Three rear arms of a water-carrying drone are held between two plates 45 mm apart. This is the upper one. Positions in mm: x from the centre line, y rearward from the aircraft's centre.
- M5 screws go down into threads that are already fixed in the frame below: (±162, 125), (±162, 240), (±162, 284), (±162, 360), (±15, 383), (±15, 423), (±172, 422.9), (±176.2, 393.2), (±132.4, 417.3), (±136.5, 387.6).
- Battery guides, 195 × 130 outside, pass down at (0, 162). Their M4 screws: (±109, 116) and (±109, 208). Latch: M4 at (123, 144.5) and (123, 179.5).
- Battery socket: M4 at (±57, 250). Leads at x ±11 and ±26, with 13 mm lugs, pass below it.
- An upright 1.9 mm web underneath at y 264 has 16 mm tabs at x ±80 and ±125.
- Cover blocks: M4 from below at (±110, 294.9).
- Hand access to cables near y 338.
- Each arm pushes up to 3.7 kN in the plate's plane through four screws.
- Wet, outdoors; 100 a year.

Everything here is holes in one plane, so I laser cut it from 1.9 mm 6061-T6 sheet. An arm's 3.7 kN over four M5 screws is 0.93 kN each, about 97 MPa on 5 × 1.9 mm of edge, which the alloy takes. That share needs all four to bear, and their holes leave 0.8 mm of play. With friction left out, one screw may bear first and alone: 3.7 kN on its edge is 389 MPa, about the alloy's yield in bearing, but well short of the 600 MPa or so at which it tears. The hole then gives a little, until the other screws share.

The threads below are already fast, so the frame screws' holes are 5.8 mm: each screw must find a thread that can no longer move. Guides, latch and socket are screwed from above where no hand reaches a nut, so their eight holes are 5.4 mm, for M4 clinch nuts pressed in from below.

The battery window is 196 × 131 mm, half a millimetre clear of the guides all round. A 68 × 20 mm hole passes the socket's leads lug by lug. Four slots, 16.6 × 2.2 mm, locate the web, which backs the plate when the battery is pushed home. A 240 × 56 mm hatch lets a hand in. The outline and the large openings are chamfered 0.3 mm on both faces.

The model, in CadQuery:

```python
"""Rear upper deck. x and y are the brief's; z is the height above the ground, and the plate's underside lies at 592.5."""

import math
import cadquery as cq

SIDES = (1, -1)


def heading(angle):
    return cq.Vector(math.cos(math.radians(angle)), math.sin(math.radians(angle)), 0)


def both_sides(half):
    return [*half, *[(-x, y) for x, y in reversed(half)]]


CLEAR = {3: 3.4, 4: 4.5, 5: 5.5, 6: 6.6}
CLINCH = {4: (5.4, 7.9, 2), 5: (6.4, 8.7, 2)}  # clinch nuts: shank, body, height
ARM_Z = 570
BEAM = 45
FREE_SCREW_HOLE = 5.8  # meets a thread that is already fast
DECK_T = 1.9
HIGH_Z = ARM_Z + BEAM / 2
TOP_Z = HIGH_Z + DECK_T
DECK_CORNER = 6
DECK_EDGE = 0.3  # chamfer on both faces, round the outline and round each large opening
REAR_DECK = [(180, 82), (180, 345), (190, 382), (184, 446), (64, 474)]
RAIL_X = 162
LEG_TOP_Y, SOCKET_BOLT = 262, 22
RAIL_BOLT_Y, RAIL_NUT_Y = 360, 125  # between its windows a rail has rivet nuts and no post, so that lugs and plugs can be drawn through it
BEAM_BOLT_XS = (-60, -100)
BEAM_BOLT_Y = 15
WEB_Y = 264
WEB_TAB, WEB_TAB_XS, WEB_PLAY = (16, 1.6), (-125, -80, 80, 125), 0.15
WHEELBASE, SWEEP = 2028, 8
END_REACH, REAR_REACH = 531, 651
ARMS = [(30, SWEEP, REAR_REACH),
        (90, 90, END_REACH),
        (150, 180 - SWEEP, REAR_REACH)]
SKIRT_Z = 545
COVER_WALL = 1.85
COVER_DRAFT = 3
REAR_PLAN = [(190, 272), (236, 383), (227, 449), (72, 482)]
BLOCK = 16
BLOCK_LENGTH = 24
BLOCK_FOOT = 6
BLOCK_WALL_X = 110
BATTERY = (190, 125, 265)
BATTERY_CORNER = 10
BATTERY_Y = 162
BATTERY_ROOM = 3
GUIDE_SCREW = (109, 46)
SOCKET_Y = 250
SOCKET_HOLE = (68, 20, 6)
SOCKET_SCREW_X = 57
LATCH_X = 103
LATCH_SCREW = (20, 17.5)
REAR_HATCH = (240, 56, 12)
REAR_HATCH_Y = 338
ARM_AT = [cq.Location(heading(b) * (WHEELBASE / 2) - heading(h) * reach, cq.Vector(0, 0, 1), h) for b, h, reach in ARMS]
BEAM_BOLTS = [(at * cq.Location(cq.Vector(x, s * BEAM_BOLT_Y, 0))).toTuple()[0][:2] for at in ARM_AT for x in BEAM_BOLT_XS for s in SIDES]
FRAME_BOLTS = BEAM_BOLTS + [(s * RAIL_X, RAIL_BOLT_Y) for s in SIDES]
SOCKET_BOLTS = [(s * RAIL_X, LEG_TOP_Y + t * SOCKET_BOLT) for s in SIDES for t in SIDES]
RAIL_NUTS = [(s * RAIL_X, RAIL_NUT_Y) for s in SIDES]
SOCKET_SCREWS = [(s * SOCKET_SCREW_X, SOCKET_Y) for s in SIDES]
GUIDE_SCREWS = [(s * GUIDE_SCREW[0], BATTERY_Y + t * GUIDE_SCREW[1]) for s in SIDES for t in SIDES]
LATCH_SCREWS = [(LATCH_X + LATCH_SCREW[0], BATTERY_Y + t * LATCH_SCREW[1]) for t in SIDES]

# The cover blocks on this deck stand against the inside of the cover's drafted front wall.
BLOCK_INSET = COVER_WALL + (TOP_Z + BLOCK / 2 - SKIRT_Z) * math.tan(math.radians(COVER_DRAFT))
BLOCK_FEET = [(s * BLOCK_WALL_X, REAR_PLAN[0][1] + BLOCK_INSET + BLOCK_LENGTH - BLOCK_FOOT) for s in SIDES]

BATTERY_WINDOW = ((0, BATTERY_Y), (BATTERY[0] + 2 * BATTERY_ROOM, BATTERY[1] + 2 * BATTERY_ROOM, BATTERY_CORNER + BATTERY_ROOM))
WEB_SLOT = (WEB_TAB[0] + 4 * WEB_PLAY, DECK_T + 2 * WEB_PLAY, 2 * WEB_PLAY)
WEB_SLOTS = [((x, WEB_Y), WEB_SLOT) for x in WEB_TAB_XS]
windows = [BATTERY_WINDOW, ((0, REAR_HATCH_Y), REAR_HATCH), ((0, SOCKET_Y), SOCKET_HOLE)]
holes = [(FREE_SCREW_HOLE, FRAME_BOLTS + SOCKET_BOLTS + RAIL_NUTS),
         (CLINCH[4][0], GUIDE_SCREWS + LATCH_SCREWS + SOCKET_SCREWS),
         (CLEAR[4], BLOCK_FEET)]


def opening(centre, size):
    """A round-cornered opening through the deck, as a solid to cut away."""
    width, height, corner = size
    return (cq.Workplane("XY", origin=(*centre, HIGH_Z))
            .rect(width, height).extrude(DECK_T)
            .edges("|Z").fillet(corner))


plate = (cq.Workplane("XY", origin=(0, 0, HIGH_Z))
         .polyline(both_sides(REAR_DECK)).close().extrude(DECK_T)
         .edges("|Z").fillet(DECK_CORNER))
for centre, size in windows:
    plate = plate.cut(opening(centre, size))
plate = plate.faces("|Z").edges().chamfer(DECK_EDGE)

# The slots and screw holes keep sharp rims.
for centre, size in WEB_SLOTS:
    plate = plate.cut(opening(centre, size))
for d, centres in holes:
    plate = plate.cut(cq.Workplane("XY", origin=(0, 0, HIGH_Z)).pushPoints(centres).circle(d / 2).extrude(DECK_T))

result = plate
```
